- Anchors the rear fork of an air cylinder to a sliding jaw that grips layers of pavers.
- Datum: the pin's axis, horizontal and 40 mm above the jaw's plate.
- Pin 25 mm; the fork's slot is 70.6 mm wide and ends 30 mm inward of the pin, toward the cylinder.
- The lug is welded to the plate, whose edge is 27 mm inward of the pin. One jaw has a 20 mm plate. The other has only 12 mm, but a frame tube lies under it from 52 mm outward of the pin. The tube's corner is rounded, so it touches the plate only from 68 mm.
- Pull: 8 kN, at most 9.1 kN, inward, at every grip, so fatigue counts.
- Two per machine, 24 a year.

Repeated pull 40 mm above a thin plate bends that plate, so where the lug stands matters more than its own strength.

I saw a solid S355 block, 80 mm long and 70 mm wide, to a height of 68 mm. The pin hole is 15 mm inward of its middle. The block thus ends 25 mm inward of the pin, 5 mm short of the slot's floor and still on the plate. Outward it runs 55 mm, which brings its heel over the frame tube's edge, but 13 mm short of where the tube touches the 12 mm plate.

At 9.1 kN the moment is 364 N m, only about 5 MPa in the block. Fillet welds with a 5 mm throat along both sides and the heel see about 15 MPa at the heel, and up to 25 MPa at the sides' inner ends, where the block also presses on the plate; the 2 mm ledge at the inner end is too narrow for one.

The 12 mm plate is not strong enough by itself. Without ribs it bends alone between heel and tube. The pull is 46 mm above the plate's middle, which makes 419 N m there: 249 MPa across the block's 70 mm, and still 125 MPa if twice that width helps, where plate beside a weld stands some 50 to 60 MPa for millions of grips. A longer block is no cure: the plate ends 87 mm outward of the pin, so only 19 mm of it lies on the tube, and 473 N m at its underside would lift its edge with 25 kN. I have therefore asked this plate's designer for two ribs beneath, 12 mm thick, 50 mm deep and 77 mm long, under the block's two sides from its inner end to the tube, and welded to the plate and to the tube's side. They bring the bending down to about 25 MPa. This jaw must not go into use without them.

The other jaw's 20 mm plate has no tube near the heel. The same sum gives 98 MPa across 70 mm and 49 MPa across twice that, so this plate is not proven either. Before that jaw goes into use, a strain gauge on the plate beside the heel's weld must show no more than 50 MPa at 9.1 kN. If it shows more, this plate needs ribs too.

The 70 mm width fills the fork with 0.6 mm of play, so the bar must be bright-drawn: a hot-rolled one may be over a millimetre too thick. The hole is reamed to 25 mm for the pin.

CAD program (OpenSCAD, mm):

```openscad
// Barrel lug. The origin is the middle of its foot, on the jaw's plate; x points outward and z up. The pin's axis runs along y at x = -15, z = 40.

$fn = 96;

eps = 0.01;

BAR_RISE = 40;
REAR_CLEVIS_PIN = 25;  // ISO 15552 MP2
REAR_CLEVIS_LUG = [80, 70];  // w, h
CYLINDER_LUG_LENGTH = 68;
LUG_OFFSET = 15;

difference() {
    translate([-REAR_CLEVIS_LUG[0] / 2, -REAR_CLEVIS_LUG[1] / 2, 0])
        cube([REAR_CLEVIS_LUG[0], REAR_CLEVIS_LUG[1], CYLINDER_LUG_LENGTH]);

    // reamed pin hole
    translate([-LUG_OFFSET, 0, BAR_RISE])
        rotate([90, 0, 0])
            cylinder(d = REAR_CLEVIS_PIN, h = REAR_CLEVIS_LUG[1] + 2 * eps, center = true);
}
```
